- Drives one propeller shaft of a toy quadcopter from its motor's pinion.
- Yearly need: 400,000.
- Datum: rotor axis, underside of the lower bearing bush z = 0.
- Pinion: brass, 9 teeth, module 0.4, 20°, profile shift +0.4, axis 14.2 mm away, teeth from z = −3 to 0.
- Shaft: 1.96 mm, knurled at this end, with a 2.8 mm head whose upper face lies at z = −2.8. The assembly needs 0.3 mm of float below the bush.
- Bush: 4 mm outside, 2 mm bore, flush with the plastic round it. Only the bush may take the lift.
- Room: 13.3 mm radius, floor at z = −3.5.
- Peak torque 8 mN m, up to 5,700 rpm, lift 0.58 N.
- No added grease.

A 14.2 mm centre distance at module 0.4 leaves 2 × 14.2 / 0.4 − 9 = 62 teeth. Their profile shift is −0.4, which balances the pinion's, and they are thinned for 0.12 mm of backlash. The wheel is 25.3 mm across and fits the room.

Acetal runs dry against brass. The 0.65 N tooth load, taken at the tip of a tooth 0.9 mm high, 0.71 mm thick at its root and 2 mm wide, gives about 3.5 MPa, so there is material to save. The web is 0.8 mm thick with six 5.6 mm holes, under a rim about 1.1 mm thick below the teeth.

The hub is 2.5 mm long and leaves the 0.3 mm float above it. Its top narrows to 3.8 mm, so it touches the bush and not the plastic. The bore is 1.94 mm, stretched by 1 % on the shaft, with a lead-in at the end that goes on first.

The part in CadQuery (millimetres):

```python
"""Main gear. Here z = 0 is its underside, which lies at z = -2.8 from the brief's datum."""

from math import acos, cos, degrees, pi, radians, sin, tan
import cadquery as cq

MODULE = 0.4
GEAR_TEETH = 62
SHIFT = 0.4
BACKLASH = 0.12
GEAR_FACE, GEAR_HUB_D, GEAR_HUB_L, GEAR_WEB = 2, 4.8, 2.5, 0.8
BUSH_D = 4
BUSH_BORE = 2
SHAFT_D = BUSH_BORE - 0.04
HUB_FIT, LEAD_IN = 0.02, 0.3  # the acetal hub is stretched by 1 %; the crests of the shaft's knurl carry the torque


def polar(r, angle):
    return r * cos(radians(angle)), r * sin(radians(angle))


def stud(d, root, tip, draft=0.6):
    """A round boss or core pin along z, d across at its tip."""
    length = abs(tip - root)
    return cq.Workplane(obj=cq.Solid.makeCone(
        d / 2 + length * tan(radians(draft)), d / 2, length,
        cq.Vector(0, 0, root), cq.Vector(0, 0, tip - root),
    ))


def turned(*points):
    """A solid of revolution about z from its (r, z) outline."""
    return cq.Workplane("XZ").polyline(points).close().revolve(360, (0, 0, 0), (0, 1, 0))


def gear_outline(teeth, shift, backlash=0):
    """Involute teeth of 20 degrees, one of them on +x."""
    pressure, pitch_r = radians(20), MODULE * teeth / 2
    base, root, tip = pitch_r * cos(pressure), pitch_r + MODULE * (shift - 1.25), pitch_r + MODULE * (shift + 1)
    on_pitch = (pi / 2 + 2 * shift * tan(pressure) - backlash / MODULE) / teeth + tan(pressure) - pressure
    middle = (2 * root + tip) / 3
    half = [degrees(on_pitch - tan(acos(base / r)) + acos(base / r)) for r in (root, middle, tip)]
    pitch = 360 / teeth
    outline = cq.Workplane("XY").moveTo(*polar(root, -half[0]))
    for i in range(teeth):
        a = i * pitch
        outline = (
            outline
            .threePointArc(polar(middle, a - half[1]), polar(tip, a - half[2]))
            .threePointArc(polar(tip, a), polar(tip, a + half[2]))
            .threePointArc(polar(middle, a + half[1]), polar(root, a + half[0]))
            .threePointArc(polar(root, a + pitch / 2), polar(root, a + pitch - half[0]))
        )
    return outline.close()


GEAR_RIM_R = MODULE * GEAR_TEETH / 2 - 1.8


def bore(d, depth):
    """A bore up from z = 0, with a lead-in."""
    return turned((0, 0), (d / 2 + LEAD_IN / 2, 0), (d / 2, LEAD_IN), (d / 2, depth), (0, depth))


def make_main_gear():
    holes = cq.Workplane("XY").polarArray(6.8, 0, 360, 6).circle(2.8).extrude(GEAR_FACE)
    hub = turned((0, 0), (GEAR_HUB_D / 2, 0), (GEAR_HUB_D / 2, GEAR_FACE), (BUSH_D / 2 - 0.1, GEAR_HUB_L), (0, GEAR_HUB_L))  # only the bush takes the lift
    return (
        gear_outline(GEAR_TEETH, -SHIFT, BACKLASH).extrude(GEAR_FACE)
        .cut(stud(2 * GEAR_RIM_R, GEAR_FACE, (GEAR_FACE + GEAR_WEB) / 2, 5))
        .cut(stud(2 * GEAR_RIM_R, 0, (GEAR_FACE - GEAR_WEB) / 2, 5))
        .cut(holes)
        .union(hub)
        .cut(bore(SHAFT_D - HUB_FIT, GEAR_HUB_L))
    )


result = make_main_gear()
```
